Eight rods clamp a stack of fuel cells between two end plates, and each pulls with up to 4 kN for the engine's life. Measure from the outer face of the front plate. That plate is 30 mm thick, with 8.5 mm holes, and a blind M8 cap nut with 10 mm of thread sits on its face. The rear plate lies from 547.4 to 587.4 mm, also with 8.5 mm holes.

Behind it comes a pack of disc springs with an 8.2 mm bore, 142.2 mm long when free and 133 mm when clamped, then an M8 nut 6.8 mm high. The stack is held in a press while the nuts go on, and the fitter wants to start them on uncompressed springs. An insulating sleeve of 7.94 mm bore grips each rod between the plates. The inside of the case is damp at up to 80 °C.

The spring bore and the M8 nuts settle the diameter: 8 mm bar, which also grips the insulating sleeve by 0.06 mm. At the thread root, about 32.8 mm², 4 kN gives 122 MPa, far below what tempered 42CrMo4 bears.

Length is the real choice. The front end reaches 9 mm into the cap nut's 10 mm of thread, so it never bottoms. At the rear, the nut on free springs ends at 587.4 + 142.2 + 6.8 = 736.4 mm. The rod runs to 739 mm, so the nut has its full thread before it compresses anything. Together that makes 748 mm.

The rod is cut from tempered bar and threaded at both ends, with 0.5 mm chamfers to lead the nuts on. Zinc plating guards against the damp, and baking afterwards drives out the hydrogen that plating leaves in strong steel.

The model, in build123d:

```python
"""Tie rod, drawn from its front end, which lies in the cap nut 9 mm outside the front plate's outer face. Z points to the rear."""

from build123d import *

Z = Vector(0, 0, 1)
ORIGIN = (0, 0, 0)
TIE_LENGTH = 748
TIE_D = 8


def facing(at, way):
    return Plane(origin=at, z_dir=way).location


def bosses(points, way, d, length, mode=Mode.ADD):
    with Locations(*[facing(p, way) for p in points]):
        Cylinder(d / 2, length, align=(Align.CENTER, Align.CENTER, Align.MIN), mode=mode)


def boss(at, way, d, length):
    bosses([at], way, d, length)


with BuildPart() as rod:
    boss(ORIGIN, Z, TIE_D, TIE_LENGTH)
    chamfer(rod.edges().filter_by(GeomType.CIRCLE), 0.5)

result = rod.part
```
